Hinge pin of a folding propeller blade. Heights are from the motor's top face, which closes the hub from below.
- Hub, aluminium: 6 mm hole up to 5.1 mm, with a 9.5 mm counterbore 1.3 mm deep underneath. The pin stays fixed in it.
- Blade bush: 6 mm bore, from 6.5 to 14.1 mm; it turns by hand for folding.
- Yoke: 6 mm hole, from 14.8 to 17.5 mm, slipped on from above.
- Top plate, 3 mm thick: rests at 17.5 mm and is held by an M3 x 10 screw into the pin.
- The blade pulls sideways with 1.9 kN at full speed, and lifts with 58 N about 0.2 m out.
- Rain, spray and fertiliser.
- 60,000 a year.

Hub and yoke hold the pin on both sides of the blade. Taken as a simple beam from the hub's top to the yoke's middle, the pull bends it with about 3.4 N m. The thread weakens it there to a modulus of 19 mm³, so the stress is about 180 MPa. Stainless 420, hardened and ground, yields above 1,000 MPa, which leaves room for bending from lift, but it rusts and pits under fertiliser, and a pit can start a crack in the pin that holds the blade. Before the pin is made, its steel must change to 17-4PH, aged at 550 °C (H1025) and ground: this resists rust nearly as well as 304 and yields at about 1,000 MPa. Even if the pin alone took the lift's whole 11.6 N m, the stress would stay under 800 MPa.

The pin is 17.4 mm long and ends at 17.5 mm, level with the yoke's top. The screw therefore draws the plate down solid on the pin and can't squeeze the hinge. The M3 thread is 8 mm deep for 7 mm of screw.

A 9 mm head, 1.2 mm high, fills the counterbore to 0.1 mm below the hub's face, so the pin can't pull upward and the motor shuts it in. The seat in the hub is 6.03 mm for a press fit. Above it the journal is 5.96 mm, so bush and yoke slide on.

The part in FreeCAD (millimetres):

```python
"""Pivot pin, head down. Its z = 0 is the head's underside, 0.1 mm above the motor's top face; CAP_TOP is that face's height in the whole unit."""

import FreeCAD as App
import Part
from FreeCAD import Vector

LEAD_IN = 0.3
CAP_TOP = 63
HUB_SEAT_H = 5.8
WASHER_T = 0.5
ROOT_T = 8
PIN_D = 6
PIN_HEAD_D = 9
PIN_HEAD_H = 1.2
ROOT_Z = CAP_TOP + HUB_SEAT_H + WASHER_T + ROOT_T / 2
YOKE_Z = ROOT_Z + ROOT_T / 2 + WASHER_T
YOKE_T = 2.7
PLATE_Z = YOKE_Z + YOKE_T
DISC_BOSS_H = 5.1


def turned(profile):
    """The solid of revolution of an (r, z) outline."""
    points = [Vector(r, 0, z) for r, z in profile]
    face = Part.Face(Part.makePolygon(points + points[:1]))
    return face.revolve(Vector(0, 0, 0), Vector(0, 0, 1), 360)


PIN_Z = CAP_TOP + 0.1
PIN_L, PIN_THREAD, PIN_DRILL = PLATE_Z - PIN_Z, 8, 9.5


def pin_profile(stock=0):
    """(r, z) from the head: a press seat in the hub, then the journal for the root's bush and the yoke. The pivot screw draws the top plate down on its end."""
    head, seat, journal, step = PIN_HEAD_D / 2, PIN_D / 2 + 0.015 + stock, PIN_D / 2 - 0.02 + stock, DISC_BOSS_H
    return [(head, 0), (head, PIN_HEAD_H), (seat, PIN_HEAD_H), (seat, step - 0.3), (journal, step), (journal, PIN_L - LEAD_IN), (journal - LEAD_IN - stock, PIN_L)]


pin = turned([(0, 0), *pin_profile(), (0, PIN_L)])
pin = pin.cut(Part.makeCylinder(1.5, PIN_THREAD, Vector(0, 0, PIN_L - PIN_THREAD)))
pin = pin.cut(Part.makeCylinder(1.25, PIN_DRILL, Vector(0, 0, PIN_L - PIN_DRILL)))

result = pin
Part.show(result)
```
